At the end of a release lever, this part takes the push of a hand lever's painted aluminium underside, which travels about 12 mm along it during each squeeze. At the bottom of the stroke it also lands on a cast-iron floor and stops the hand lever. It turns on a coiled spring pin of 5 mm nominal diameter, in a slot 5.5 mm wide with 10.5 mm of room from the pin's centre. The release lever's tips are rounded to 5.5 mm about the same centre and must touch neither surface. The push reaches 590 N, with a little oil and some dust. One goes into each of 3,000 tools a year.

A fixed nose would scrape the paint off the hand lever, so the contact rolls. The diameter is 15 mm, which stands 2 mm proud of the lever's tips and still clears the slot's end by 3 mm. The width of 5 mm leaves 0.5 mm of side play.

A coiled pin springs open a little where nothing grips it. The bore is therefore 5.4 mm, so that the roller stays free. On the pin, 590 N over 5 x 5 mm is 24 MPa, low enough to run without a bush.

It is turned from bar in 420 stainless steel, hardened to 50 HRC and tumbled. That resists both the blows on the iron floor and the damp without a coating, which would soon wear off a rolling face. Chamfers of 0.5 mm on the outer edges keep them from cutting into the aluminium.

The part in FreeCAD (millimetres):

```python
"""Roller."""

import FreeCAD as App
import Part
from FreeCAD import Vector

ROLLER_D, ROLLER_W, AXLE_D = 15, 5, 5
ROLLER_SIZES = (AXLE_D + 0.4, ROLLER_D, ROLLER_W, 0.5)  # the bore clears the coiled pin as it springs open


def tube_outline(d, outside, length, edge=0.3):
    return [(d, 0), (outside - 2 * edge, 0), (outside, edge), (outside, length - edge), (outside - 2 * edge, length), (d, length)]


outline = tube_outline(*ROLLER_SIZES)

points = [Vector(d / 2, 0, z) for d, z in outline]
profile = Part.Face(Part.makePolygon(points + points[:1]))

result = profile.revolve(Vector(0, 0, 0), Vector(0, 0, 1), 360)
Part.show(result)
```
